Side wall of a welded box beam in a robot's boom, at the place where the cables enter. Datum: the mast's axis, distances outward along the beam; heights from the beam's underside.

- Top and bottom flanges are 180 mm wide. The gap between them runs from 5 to 95 mm height, and this wall stands flush with their edges.
- The beam starts on a flat plate at 220 mm. It ends against a round boss, 220 mm across, centred at 1,480 mm.
- A cable bundle 50 mm wide enters sideways at 260 mm, at mid height. It moves a little in use and must not chafe.
- This wall's share of the boom's thrust is about 1.7 kN along its length.
- Spatter and dust outside. 40 a year.

Flat plate is all this needs: 5 mm S235, laser-cut, 90 mm high and 1,190 mm long, and welded between the flanges. It stops where its inner face meets the boss, 69.8 mm short of the boss's centre, so the end can be cut square and still closes against the curve.

The cable hole is 58 mm, because a rubber bush takes 4 mm of it and the bundle needs 50. That leaves 16 mm of wall above and below. The thrust there gives 1,700/((90 − 58) × 5) = 11 MPa, so no doubler is needed.

The hole is centred in height, which keeps the two strips equal. Its edge lies 11 mm from the root plate, enough for the fillet weld and the bush's collar. Paint follows after the whole boom is welded.

CAD program (FreeCAD, mm):

```python
"""Inlet beam side. Y = 0 is the mast's axis and the beam runs out along -Y; Z is the height from the beam's underside, and X = 0 the middle of the wall's thickness."""

import math
import FreeCAD as App
import Part
from FreeCAD import Vector

COLUMN = 290
BLOCK_H = 55
CARRIAGE_T = 20
INNER_LINK = 1480
BEAM_W = 180
BEAM_H = 100
BEAM_T = 5
BOSS_D = 220
BEAM_INLET = 260
X = Vector(1, 0, 0)

HALF = COLUMN / 2
CARRIAGE_BACK = -HALF - BLOCK_H
CARRIAGE_FACE = CARRIAGE_BACK - CARRIAGE_T


def saddle_depth(boss, width):
    """How far from a boss's axis the side plates of a beam end."""
    return math.sqrt((boss / 2) ** 2 - (width / 2 - BEAM_T) ** 2)


hole = 58
where = BEAM_INLET

y0 = saddle_depth(BOSS_D, BEAM_W) - INNER_LINK
side = Part.makeBox(BEAM_T, CARRIAGE_FACE - y0, BEAM_H - 2 * BEAM_T, Vector(-BEAM_T / 2, y0, BEAM_T))
side = side.cut(Part.makeCylinder(hole / 2, BEAM_T, Vector(-BEAM_T / 2, -where, BEAM_H / 2), X))

result = side
Part.show(result)
```
